This bracket carries a swivelling bearing insert beside its bolts, outdoors. 50,000 a year; lathe time is scarce.

Datum: mounting face and shaft axis.
- Frame: M8 bolts, two 34 mm apart on a line 46 mm from the axis, one central 27 mm further out. Nothing may overhang 38 mm from the axis on the other three sides.
- Insert: sphere 52 0/-0.013, outer ring 17 wide. The inner ring is 33.5 across and reaches 14.3 mm behind the ball plane and 19.8 in front. It tilts 2 degrees and must stay off the frame. Fitters must be able to swap it.
- A pin head on the sphere, 3 across and 0.8 high, 7 degrees behind the ball plane, must be stopped within 30 degrees either way.
- Grease enters the insert 4.2 mm in front of the ball plane, from an M6 × 1 nipple standing 8.5 mm out.
- Load: 2,000 N radial from any side, 500 N thrust.

The shape is a boss on a one-sided plate, with a cored inside, so I sand-cast it in grey iron. The boss is 68 mm across. The plate is 13 thick, with a rib rising to the boss between the paired holes.

The ball plane lies 16 mm up, which leaves the tilted inner ring over 1 mm clear of the frame. Two cast slots, 21 wide and 16.5 deep, let the insert in edgewise from the back; it then swings into a one-piece seat. The pin's head lies in one slot, whose walls stop it. That slot reaches 1 mm further from the axis than the other, to give the head room.

Base, seat and grease groove are turned in one chucking. The groove is 2.5 wide, centred 20.2 mm up, so grease reaches the insert at any angle round the shaft.

The nipple's face is 32.5 mm from the axis. Pointed sideways, the nipple would reach 41 mm, past the limit, so its port points out at 45 degrees.

The model, in CadQuery:

```python
"""Housing."""

from math import cos, hypot, radians, sin, tan
import cadquery as cq

BORE = 25
SPHERE_D = 52
GREASE_Z = 4.2
BOSS_D, BOSS_H, BALL_PLANE, DRAFT = 68, 27, 16, 2
PLATE_W, PLATE_T, PLATE_KNEE, PLATE_POINT, KNEE_R, TIP_R = 56, 13, 52.5, 87.5, 4, 8.5
BOLT_HOLE, PAIR_SPAN, PAIR_Y, TIP_STEP = 10, 34, 46, 27  # ISO 273 coarse clearance for M8 bolts; the pattern is the maker's own
BOLTS = [(-PAIR_SPAN / 2, -PAIR_Y), (PAIR_SPAN / 2, -PAIR_Y), (0, -PAIR_Y - TIP_STEP)]
RIB_W, RIB_TOP, RIB_FOOT, RIB_DRAFT = 7, 33.5, 60, 4
EDGE_R, PLATE_EDGE_R, RIB_FILLET, BOSS_FILLET = 0.8, 1.2, 6, 3
PANEL_ARC, PANEL_DEPTH, PANEL_SLOPE, PANEL_R = 66, 1.5, 30, 1
RECESS_ARC, RECESS_D, RECESS_DEPTH, RECESS_SLOPE, RECESS_CORNER, RECESS_R = 100, 55.5, 2.5, 10, 2, 1.5
BACK_D, BACK_DEPTH = 53, 8.5
SLOT_W, SLOT_D, SLOT_DEPTH = 21, 56, 16.5  # the loading slots lie on the rib's line
SLOT_SHIFT = 0.5  # the slot under the rib is deeper, for the stop pin
SEAT_D = SPHERE_D  # J7 (+0.018/-0.012), which takes any size 205 insert
THROAT_D, FLARE_D, FLARE_ANGLE = 49.6, 52, 30
ENTRY_D, CORED_D = 50.5, 46
GROOVE_W, GROOVE_D = 2.5, 54  # grease groove
PORT_D = 6
PORT_ANGLE = 135
PORT_Z = 18
NIPPLE_H = 8.5
PORT_MOUTH, SPOT_D = 32.5, 10


def radial(angle, r, z):
    """A plane that looks outward from the shaft's axis."""
    x, y = cos(radians(angle)), sin(radians(angle))
    return cq.Plane(origin=(r * x, r * y, z), xDir=(-y, x, 0), normal=(x, y, 0))


PORT = radial(PORT_ANGLE, PORT_MOUTH, PORT_Z)


def sector(arc, r):
    """A fan about +x that reaches past r."""
    return [(0, 0), (r, -r * tan(radians(arc / 2))), (r, r * tan(radians(arc / 2)))]


def face_hollows():
    """One sunk panel and one curved recess of the boss face."""
    panel = (
        cq.Workplane("XY", origin=(0, 0, BOSS_H))
        .polyline(sector(PANEL_ARC, BOSS_D)).close()
        .extrude(-PANEL_DEPTH, taper=PANEL_SLOPE)
        .cut(cq.Workplane("XY").box(BORE / 2, BOSS_D, 3 * BOSS_H))
        .faces("<Z").edges("not |Y").fillet(PANEL_R)
    )
    fan = [(-y, x) for x, y in sector(RECESS_ARC, BOSS_D)]
    floor = (
        cq.Sketch()
        .polygon(fan + fan[:1])
        .circle(RECESS_D / 2, mode="i")
        .reset().vertices().fillet(RECESS_CORNER)
    )
    recess = (
        cq.Workplane("XY", origin=(0, 0, BOSS_H - RECESS_DEPTH))
        .placeSketch(floor)
        .extrude(2 * RECESS_DEPTH, taper=-RECESS_SLOPE)
        .faces("<Z").edges().fillet(RECESS_R)
    )
    return [panel, recess]


def rib_section(share):
    """The rib's section, with its blends, at a share of its full height."""
    h = share * (BOSS_H - PLATE_T)
    half = [(2 * RIB_W, -1), (2 * RIB_W, 0), (RIB_W / 2 + h * tan(radians(RIB_DRAFT)), 0), (RIB_W / 2, h)]
    points = half + [(-x, y) for x, y in reversed(half)]
    return (
        cq.Sketch()
        .polygon(points + points[:1])
        .reset().vertices("not(<X or >X or >Y)").fillet(share * RIB_FILLET)
        .reset().vertices(">Y").fillet(share * EDGE_R)
        .reset()
        .moved(cq.Location(cq.Vector(0, 0, RIB_FOOT - share * (RIB_FOOT - RIB_TOP))))
    )


def on_boss(edge):
    """Whether an edge is one where the plate or the rib meets the boss."""
    p = edge.positionAt(0.5)
    wall = BOSS_D / 2 - p.z * tan(radians(DRAFT))
    return p.y < 0 and 1 < p.z < 2 * BOSS_H - 1 and abs(hypot(p.x, p.y) - wall) < 0.01


def inside(edge):
    """Whether an edge of the boss face borders a panel or a recess."""
    p = edge.positionAt(0.5)
    return CORED_D / 2 + 0.1 < hypot(p.x, p.y) < RECESS_D / 2 + 2


def housing_outside():
    """Plate, rib and boss as the sand forms them."""
    w = PLATE_W / 2
    plate = (
        cq.Sketch()
        .polygon([(w, 0), (-w, 0), (-w, -PLATE_KNEE), (0, -PLATE_POINT), (w, -PLATE_KNEE), (w, 0)])
        .reset().vertices(">>Y[1]").fillet(KNEE_R)
        .reset().vertices("<Y").fillet(TIP_R)
        .reset()
    )
    # the rib and its blends grow from its foot to inside the boss
    rib = (
        cq.Workplane("XZ", origin=(0, 0, PLATE_T))
        .placeSketch(rib_section(0.005), rib_section(1.2))
        .loft(ruled=True)
    )
    boss = cq.Workplane(
        obj=cq.Solid.makeCone(BOSS_D / 2, BOSS_D / 2 - 2 * BOSS_H * tan(radians(DRAFT)), 2 * BOSS_H)
    ).rotate((0, 0, 0), (0, 0, 1), 90)
    body = (
        cq.Workplane("XY")
        .placeSketch(plate)
        .extrude(PLATE_T, taper=DRAFT)
        .faces(">Z").edges().fillet(PLATE_EDGE_R)
        .union(rib)
        .union(boss)
    )
    body = body.edges().filter(on_boss).fillet(BOSS_FILLET)
    body = body.cut(
        cq.Workplane("XY", origin=(0, 0, BOSS_H)).rect(4 * BOSS_D, 4 * BOSS_D).extrude(2 * BOSS_H)
    )
    body = body.cut(cq.Workplane("XY").circle(CORED_D / 2).extrude(2 * BOSS_H, taper=DRAFT))
    for hollow in face_hollows():
        body = body.cut(hollow).cut(hollow.rotate((0, 0, 0), (0, 0, 1), 180))
    body = body.faces(">Z").edges().filter(inside).fillet(EDGE_R)
    return body.faces(">Z").edges(">Y").fillet(EDGE_R)


def housing_back():
    """The cast room behind the seat: rear recess and both loading slots."""
    slots = (
        cq.Sketch()
        .push([(0, -SLOT_SHIFT)]).circle(SLOT_D / 2)
        .reset().rect(SLOT_W, BOSS_D, mode="i")
        .reset().vertices().fillet(RECESS_CORNER)
        .reset()
    )
    return (
        cq.Workplane("XY")
        .circle(BACK_D / 2)
        .extrude(BACK_DEPTH, taper=DRAFT)
        .faces(">Z").edges().fillet(EDGE_R)
        .union(cq.Workplane("XY").placeSketch(slots).extrude(SLOT_DEPTH, taper=DRAFT))
        .faces(">Z").edges().fillet(EDGE_R)
    )


flare = (FLARE_D - THROAT_D) / 2 / tan(radians(FLARE_ANGLE))
seat = (
    cq.Workplane("XZ")
    .polyline([(0, 0), (ENTRY_D / 2, 0), (ENTRY_D / 2, BALL_PLANE), (THROAT_D / 2, BALL_PLANE),
               (THROAT_D / 2, BOSS_H - flare), (FLARE_D / 2, BOSS_H), (0, BOSS_H)])
    .close()
    .revolve(360, (0, 0, 0), (0, 1, 0))
    .union(cq.Workplane("XY", origin=(0, 0, BALL_PLANE)).sphere(SEAT_D / 2))
    .union(
        cq.Workplane("XY", origin=(0, 0, BALL_PLANE + GREASE_Z - GROOVE_W / 2))
        .circle(GROOVE_D / 2)
        .extrude(GROOVE_W)
    )
)

housing = (
    housing_outside()
    .cut(housing_back())
    .cut(seat)
    .cut(cq.Workplane("XY").pushPoints(BOLTS).circle(BOLT_HOLE / 2).extrude(BOSS_H))
    .cut(cq.Workplane(PORT).circle(PORT_D / 2).extrude(-(PORT_MOUTH - CORED_D / 2)))
    .cut(cq.Workplane(PORT).circle(SPOT_D / 2).extrude(NIPPLE_H))
)

result = housing
```
